Design the threaded neck through which a spraying drone's tank is filled.

- Datum: the tank's flat outer face round the opening, z outward. On the side away from the strap's lug this flat ends 54 mm from the axis, and the tank falls away from it at 15°.
- Tank: HDPE, 3 mm wall, with a 102.2 mm hole. The joint must be tight for good, with no screws through the wall.
- Cap: internal thread M110 × 4 from z = 5 upward. Screwed home, its ceiling is at z = 30.1 and carries a foam gasket 3 mm thick, 94 mm inside and 109.4 mm outside. The foam should be squeezed by about 30 %.
- A lug for the cap's strap starts 66 mm from the axis.
- An 80 mm filling spout must pass.
- Pesticide, sun, daily opening with gloves.
- One per drone, 100 a year.

The neck has to be welded to an HDPE tank, so it is HDPE too. At 100 a year it is turned; every surface is round about one axis.

A 102 mm plug drops into the hole and centres the neck. A flange 114 mm across and 3 mm thick lies on the tank for the weld, 9 mm clear of the strap's lug. On the side away from the lug it reaches 3 mm past the end of the flat, and its rim stands up to 0.8 mm off the tank; the weld bead round the rim must fill that gap.

The top is at 28 mm. That leaves 2.1 mm for the 3 mm gasket, which is the 30 % squeeze asked for. The gasket meets only a land from 101 to 106 mm across: a narrow ring seals with less force on the cap than the full end face would.

The thread runs from 11 mm up to the chamfer at the top. Below it the neck is relieved to 104 mm, so the tool runs out freely; 4 mm of wall is left there. The 96 mm bore passes the spout with room to spare.

CAD program (CadQuery, mm):

```python
"""Filler neck."""

import cadquery as cq

NECK_THREAD = 110
NECK_H = 28
NECK_BORE = 96
NECK_PLUG = 102
NECK_LAND = (101, 106)
NECK = [(NECK_BORE / 2, -5), (NECK_PLUG / 2 - 1, -5), (NECK_PLUG / 2, -4), (NECK_PLUG / 2, 0), (57, 0), (57, 3), (52, 3), (52, 11), (NECK_THREAD / 2, 11), (NECK_THREAD / 2, NECK_H - 2),
        (NECK_LAND[1] / 2, NECK_H), (NECK_LAND[0] / 2, NECK_H), (NECK_BORE / 2, NECK_H - 2.5)]


def turned(points):
    return cq.Workplane("XZ").polyline(points).close().revolve(360, (0, 0), (0, 1))


result = turned(NECK)
```
